Neighbouring rollers in a crossed roller bearing would rub against each other, so something must keep them apart.

- Rollers: forty, 6 mm across and 5.9 long, each lying at right angles to the next. The shortest distance between neighbouring axes is 7.04 mm. One separator sits on that line in every gap.
- Channel: square, 6 mm from flank to flank.
- Total play round the full ring: 1 to 2 mm, so that the set neither jams nor lets a separator fall over.
- The separators only guide; the rollers carry the bearing's load.
- Grease must reach both rollers. Up to 70 °C.
- 400,000 a year.

The gap between two rollers is 7.04 - 6 = 1.04 mm at its narrowest. A web of 1 mm leaves 0.04 in each gap, and 40 x 0.04 gives 1.6 mm round the ring, inside the 1 to 2 asked for.

A flat disc that thin would tip, so the piece is 2.6 mm long overall and hollowed on both faces. Each face has a saddle of 3.1 mm radius, slightly wider than the roller, and the two saddles lie across each other as the rollers do. The disc is 5 mm across, to stay inside the 6 mm channel. A 1.5 mm hole through the web passes grease.

At 400,000 a year it is injection moulded, in PA6, which slides well on steel and stands 70 °C in grease. The mould parts at mid-thickness, and each saddle opens toward its own half, so no slides are needed. Forty small errors add up, so the webs are gauged into classes of 0.02 and mixed at loading.

CAD program (OpenSCAD, mm):

```openscad
// Roller spacer. A disc with a saddle on each face, the one across the other, and a hole for grease.

$fn = 96;

spacer_d = 5;
spacer_l = 2.6;
spacer_hole = 1.5;
saddle_r = 3.1;
spacer_web = 1;  // gauged into classes of 0.02, which are mixed at loading to leave 1 to 2 of play round the ring: too little for a spacer to fall over

eps = 0.01;

module saddle() {
    cylinder(r = saddle_r, h = 2 * spacer_d, center = true);
}

difference() {
    cylinder(d = spacer_d, h = spacer_l, center = true);
    translate([0, 0, saddle_r + spacer_web / 2])
        rotate([0, 90, 0])
            saddle();
    translate([0, 0, -(saddle_r + spacer_web / 2)])
        rotate([90, 0, 0])
            saddle();
    cylinder(d = spacer_hole, h = spacer_l + 2 * eps, center = true);
}
```
